Behind the backrest of a therapy chair, two parallel bars join a left and a right upright socket. A powered arm stands in one of the sockets, and the whole frame slides sideways to suit the patient. Design the bar.

- Measured from the middle of the frame, the socket axes lie at 265 mm to each side. The sockets are tubes of 30 mm outside, reamed to 25 mm after the bars are fixed. The bore must stay clear for a post. On the side that faces the other socket, each is drilled through to suit the bars, 0.1 mm over their diameter.
- The bars lie 57 mm apart between centres and are fixed to the sockets for good.
- Each bar slides in two saddles, whose ways are cut to suit it. A saddle is 27 mm deep and needs at least 7 mm of metal behind the way.
- Worst bending in one bar, where it leaves a saddle: 60 N m.
- It is in view, handled, and wiped with disinfectant.
- Yearly need: 800.

Bending sets the diameter. A 16 mm round bar has a section modulus of π × 16³ / 32 = 402 mm³, so 60 N m gives 149 MPa. 304 stainless yields at about 210 MPa. A 14 mm bar would reach 223 MPa and take a set. 16 mm also leaves the saddle more than the 7 mm it needs.

Bright drawn bar is already round and smooth enough to slide in the saddles. The only work is sawing to length and polishing, and stainless needs no coating that the saddles would wear off.

The length is 504 mm. Each end then lies 252 mm from the middle: 2 mm into the socket's wall, which starts at 250 mm, and 0.5 mm short of the finished bore at 252.5 mm. The reamer never meets the bar's end, and the joint can be welded from outside. The socket is round, so at the bar's front and rear its wall starts only at 252.3 mm: there the end stops 0.3 mm short, and the weld's filler must close the gap. There are no holes or flats, so the frame can be clamped anywhere along its travel.

CAD program (CadQuery, mm):

```python
"""Cross rod, along z from one end at z = 0. The middle of the frame is at z = 252."""

import cadquery as cq

ROD_D = 16
SOCKET_Y = 265
SOCKET_BORE = 25
ROD_L = 2 * (SOCKET_Y - SOCKET_BORE / 2 - 0.5)

result = cq.Workplane("XY").circle(ROD_D / 2).extrude(ROD_L)
```
